A signal lead enters a motor's rear cover under a small plastic block, and the joint has to keep out dust and splashed water. Take the seat's middle as zero, with x toward the lead's exit and z up.
- Cover: flat metal seat with a window 8 x 11 mm, corners R2, centred at (0, -0.5), in a wall 3.6 to 4.2 thick. Its edges must not chafe the five thin cores.
- Block: base 22 x 16, corners R1.5, with a nose 11 wide centred at y = -2 that reaches x = 14. It stops 0.8 above the seat on 4.2 mm feet at (-7.5, -4.8), (8, 5.2). M2.5 screws through the feet hold it down, and washers under their heads seal the screw holes.
- Lead: 6 across, leaving along +x at y = -2, z = 4.8.
- The block's opening for it is rounded at 3.9 radius about the lead, runs straight down to the seat, and is 6.5 deep from x = 14.
- A plug of 7.5 x 3.9 on the cores must pass the window.
- 100,000 a year; few loose parts, please.

Two leaks and a sharp edge meet here: under the block, round the lead, and at the window. One nitrile rubber piece covers all three and can't be fitted incomplete.

The gasket follows the block's outline and is 1 mm thick. The block's feet pass through it and stop at 0.8 mm, a squeeze of 20%.

The bush is rounded at 4.2 mm radius, 0.3 more than the block's opening, so it is pressed onto the lead. Its sides run straight down into the gasket, which leaves no joint between the two.

A grommet reaches 4.2 mm down into the window and keeps the cores off the metal. Its wall is only 0.9 mm, which leaves an opening of 6.2 x 9.2 mm for the plug.

The piece is pressed in a mould that parts under the gasket, and a side pin forms the lead's hole.

CAD program (build123d, mm):

```python
"""Encoder seal. Gasket, grommet and lead bush in one."""

from math import radians, tan
from build123d import *

GASKET_T = 1
SIGNAL_GROMMET_L = 4.2
BLOCK_W = 22
BLOCK_L = 16
BLOCK_SCREWS = [(-7.5, -4.8), (8, 5.2)]
NOSE_L = 3
NOSE_W = 11
BLOCK_WINDOW = (0, -0.5, 8, 11)  # the board plug passes its grommet
SIGNAL_D, SIGNAL_Y, SIGNAL_H, SIGNAL_BUSH_R, SIGNAL_BUSH_L = 6, -2, 4.8, 4.2, 6.5
COLUMN_D = 5.2
WINDOW_R = 2
GROMMET_T = 0.9


def slope(length, angle):
    return length * tan(radians(angle))


def level(z):
    return Plane.XY.offset(z)


def arch(r, height):
    """The outline of a lead's bush: round about the lead, straight down to the seat."""
    with BuildSketch() as outline:
        with Locations((0, height)):
            Circle(r)
        foot = r + slope(height, 2)
        Polygon((-foot, 0), (foot, 0), (r, height), (-r, height), align=None)
    return outline.sketch


SIGNAL_FACE = Plane(origin=(BLOCK_W / 2 + NOSE_L, SIGNAL_Y, 0), x_dir=(0, -1, 0), z_dir=(-1, 0, 0))


def window_plug(window, depth, inset=0):
    """A seal's grommet in the housing's window, or with an inset its bore"""
    x, y, width, length = window
    with BuildPart() as part:
        with BuildSketch(level(GASKET_T)):
            with Locations((x, y)):
                RectangleRounded(width - 2 * inset, length - 2 * inset, WINDOW_R - inset)
        extrude(amount=-GASKET_T - depth)
    return part.part


def block_outline():
    with BuildSketch() as outline:
        RectangleRounded(BLOCK_W, BLOCK_L, 1.5)
    return outline.sketch


def nose_outline():
    with BuildSketch() as outline:
        with Locations((BLOCK_W / 2, SIGNAL_Y)):
            RectangleRounded(2 * NOSE_L, NOSE_W, 0.8)
    return outline.sketch


with BuildPart() as part:
    with BuildSketch():
        add([block_outline(), nose_outline()])
        with Locations(BLOCK_SCREWS):
            Circle(COLUMN_D / 2 - 0.5, mode=Mode.SUBTRACT)
    extrude(amount=GASKET_T)
    add(window_plug(BLOCK_WINDOW, SIGNAL_GROMMET_L))
    add(window_plug(BLOCK_WINDOW, SIGNAL_GROMMET_L, GROMMET_T), mode=Mode.SUBTRACT)
    with BuildSketch(SIGNAL_FACE):
        add(arch(SIGNAL_BUSH_R, SIGNAL_H))
        with Locations((0, SIGNAL_H)):
            Circle(SIGNAL_D / 2, mode=Mode.SUBTRACT)
    extrude(amount=SIGNAL_BUSH_L)

result = part.part
```
